- Pulls the end of an arm tube on to the floor of a cast socket; 600 a year.
- Datum: the socket's mouth, z = 0, on the tube's axis.
- Tube: Ø101.6, with an external thread M100 × 1.5 that is usable from z = 1 to 18.
- Socket: Ø125 outside, with twelve M5 threads, 15 mm deep, evenly spaced on Ø112.
- The part must end up 1 mm clear of the mouth, with its holes in line with the threads.
- Twelve M5 × 30 cap screws pull with 4 kN each, 48 kN in all.
- It swings with the arm and is in plain view.

The screws pull at radius 56 mm and the thread holds at 50 mm, so the ring is twisted inside out. That sets its thickness.

The bending moment in the ring is 48,000 × 6 / 2π = 45,800 N mm. At a screw hole 7 mm of the 12.5 mm width remains. With 16 mm of thickness the stress there is 45,800 / (7 × 16² / 6) = 153 MPa, which 6061-T6 bears. A 10 mm ring would reach about 390 MPa and yield.

It is turned from thick tube, Ø125 to match the socket, threaded right through, drilled and painted. The twelve Ø5.5 holes also serve the setting. The ring is run down to the mouth, backed off to the next holes and then by eight more. Eight steps of 30° on a 1.5 mm pitch make the 1 mm gap.

The model, in CadQuery:

```python
"""Upper tube flange. Here z = 0 is its face toward the socket, which ends up 1 mm above the socket's mouth."""

import cadquery as cq

EDGE = 0.5  # lead-in on every turned edge, bore and spigot
CLEAR = {3: 3.4, 4: 4.5, 5: 5.5, 6: 6.6, 8: 9, 10: 11}  # ISO 273, medium

thread, ring, ring_t, pcd, screw = 100, 125, 16, 112, 5
TUBE_SCREWS = 12

result = (
    cq.Workplane("XY")
    .circle(ring / 2)
    .circle(thread / 2)
    .extrude(ring_t)
    .edges("%CIRCLE")
    .chamfer(EDGE)
    .faces(">Z")
    .workplane(origin=(0, 0, ring_t))
    .polarArray(pcd / 2, 0, 360, TUBE_SCREWS)
    .hole(CLEAR[screw])
)
```
